When a tractor's front wheels hit a stone, the axle is pushed back and its pivot journal tries to slide out of its bearing. This piece stops it. The journal is 70 mm across and ends in a flat face with three M12 threads on a 42 mm circle. Around the journal lies a bronze thrust washer, 70 by 96 mm, which bears on the fixed bearing block. The journal's end stands 0.2 mm proud of the washer, so that a flat piece bolted to it leaves the washer free. The piece must press on that washer with up to 15 kN while it rocks 10° each way with the journal. Braces stand 51 mm from the axis on both sides. The place is greased but open to mud. Ten a year.

A plain disc bolted to the journal's end does this. It is 96 mm across, as wide as the washer, and still clears the braces by 3 mm. Its chamfer leaves a flat face 94.4 mm across, so 3,150 mm² of the washer carry 4.8 MPa, which is light for greased bronze.

The push acts at a radius of about 41.5 mm and the bolts hold at 21 mm, so the disc is bent over its bolt circle. With the three holes taken off, 91 mm of circle is left there. At 14 mm thick it sees about 15,000 × 20.5 / (91 × 14² / 6) = 103 MPa, well within S355.

The disc is turned from bar, because the face that runs on the washer should be flat and smooth. Three clearance holes of 13.5 mm take M12 bolts. Both rims are chamfered.

The part in build123d (millimetres):

```python
"""Thrust cap."""

import math
from build123d import *

LEAD = 0.8
CLEAR = {3: 3.4, 4: 4.5, 5: 5.5, 6: 6.6, 8: 9, 10: 11, 12: 13.5, 14: 15.5, 16: 17.5, 24: 26}  # ISO 273


def circle(d, count, start=0):
    return [(d / 2 * math.cos(a), d / 2 * math.sin(a)) for k in range(count) for a in [math.radians(start + k * 360 / count)]]


THRUST_CAP, CAP_BOLTS = (0, (96, 14)), circle(42, 3, 90)
DOWN = (Align.CENTER, Align.CENTER, Align.MAX)


def contour(table, lead, inside=False):
    """(radius, z) along a table of steps, with a lead-in on every edge that stands out."""
    z, points = table[0], []
    for *ds, end in table[1:]:
        points += [p for p in ((ds[0] / 2, z), (ds[-1] / 2, end)) if p not in points[-1:]]
        z = end
    way = -1 if inside else 1
    beyond, out = [(points[0][0] - way * 9, table[0]), *points, (points[-1][0] - way * 9, z)], []
    for before, (r, z), after in zip(beyond, beyond[1:], beyond[2:]):
        if lead and before[1] == z and after[0] == r and way * (r - before[0]) > 1.5 * lead and after[1] - z > 2.5 * lead:
            out += [(r - way * lead, z), (r, z + lead)]
        elif lead and after[1] == z and before[0] == r and way * (r - after[0]) > 1.5 * lead and z - before[1] > 2.5 * lead:
            out += [(r, z - lead), (r - way * lead, z)]
        else:
            out.append((r, z))
    return out


def end(table):
    return table[-1][-1]


def turn(table, bore=0, lead=LEAD, mode=Mode.ADD):
    """Revolves a table of steps about Z. Bore: a diameter, or a table of its own."""
    hollow = contour(bore if isinstance(bore, tuple) else (table[0], (bore, end(table))), lead if bore else 0, True)
    with BuildSketch(Plane.XZ) as section:
        Polygon(*contour(table, lead), *hollow[::-1], align=None)
    return revolve(section.sketch, Axis.Z, mode=mode)


def level(z, way=1):
    """The face at z, looking up or down."""
    return lambda x, y: Location(Plane((x, y, z), (1, 0, 0), (0, 0, way)))


def spots(face, points):
    return [face(*p) for p in points]


def drill(places, d, depth):
    with Locations(*places):
        Cylinder(d / 2, depth, align=DOWN, mode=Mode.SUBTRACT)


with BuildPart() as part:
    turn(THRUST_CAP)
    drill(spots(level(end(THRUST_CAP)), CAP_BOLTS), CLEAR[12], end(THRUST_CAP))

result = part.part
```
